At each end of a robot track a bracket with a buffer stops the carriage. It needs a firm base on the bed.

- The bed there has two hollow beams with 320 mm between their inner faces. A 20 mm end plate joins them, and a cross tube begins 126 mm from the bed's end. All tops are level.
- A rail seat limits the width to 205 mm from the middle on one side.
- The bracket is held by M16 × 40 screws through its 15 mm foot. Measured from middle and bed end they stand at ±104 / 27, 0 / 70 and 0 / 120 mm.
- The carriage can push outward with 80 kN, 102 mm above the base.
- The base stays on the bed for good; the bracket comes off.
- 120 a year.

The push tips the bracket about its outer edge with 80 kN × 102 mm = 8.2 kN m, and the innermost screw holds most against it. Shared by distance from that edge, it pulls with 8.2 × 10⁶ × 120/20,758 = 47 kN. The base therefore needs deep threads and has to be tied to the bed on all sides.

I saw it from 25 mm S235 flat bar, 376 × 140. The screws reach 25 below the bracket's foot, so they use the full thickness as thread.

The width laps each beam by 28 and stays 17 clear of the rail seat. The length covers the end plate and laps the cross tube by 14. It can thus be welded to all four, and the pull doesn't hang on two edges alone. The M16 holes are tapped after welding, where they no longer move.

The model, in build123d:

```python
"""Stop pad."""

import math
from collections import namedtuple
from build123d import *

Taps = namedtuple("Taps", "d places depth out blind", defaults=((0, 0, 1), False))  # out: the way the mouths face
RIGHT = (1, 0, 0)
LEFT = (-1, 0, 0)
BACK = (0, 1, 0)
UP = (0, 0, 1)
HANGING = (Align.CENTER, Align.CENTER, Align.MAX)
PITCH = {5: 0.8, 6: 1, 8: 1.25, 10: 1.5, 12: 1.75, 16: 2, 20: 2.5, 24: 3} | {22: 1.5, 120: 2}  # the last two are fine threads, not used here
RUN_OUT = 3  # pitches drilled past a blind thread
DRILL_POINT = 118
STOP_PAD_W, STOP_PAD_L, STOP_PAD_T = 376, 140, 25
STOP_BOLTS = [(-104, 27), (104, 27), (0, 70), (0, 120)]
STOP_PAD_TAPS = [Taps(16, [(x, y, STOP_PAD_T) for x, y in STOP_BOLTS], STOP_PAD_T)]


def at(x, y, z, out=UP, along=None):
    """A place whose z axis points out and whose x axis points along."""
    return Plane((x, y, z), along or (BACK if out in (LEFT, RIGHT) else RIGHT), out).location


def tap(rows):
    """Cuts tapped holes, plain at the major diameter; under a blind one lies the tap drill's run-out and point."""
    for row in rows:
        with Locations([at(*place, row.out) for place in row.places]):
            Cylinder(row.d / 2, row.depth, align=HANGING, mode=Mode.SUBTRACT)
            if row.blind:
                core, drilled = (row.d - PITCH[row.d]) / 2, row.depth + RUN_OUT * PITCH[row.d]
                Cylinder(core, drilled, align=HANGING, mode=Mode.SUBTRACT)
                with Locations((0, 0, -drilled)):
                    Cone(0, core, core / math.tan(math.radians(DRILL_POINT / 2)), align=HANGING, mode=Mode.SUBTRACT)


with BuildPart() as pad:
    Box(STOP_PAD_W, STOP_PAD_L, STOP_PAD_T, align=(Align.CENTER, Align.MIN, Align.MIN))
    tap(STOP_PAD_TAPS)

result = pad.part
```
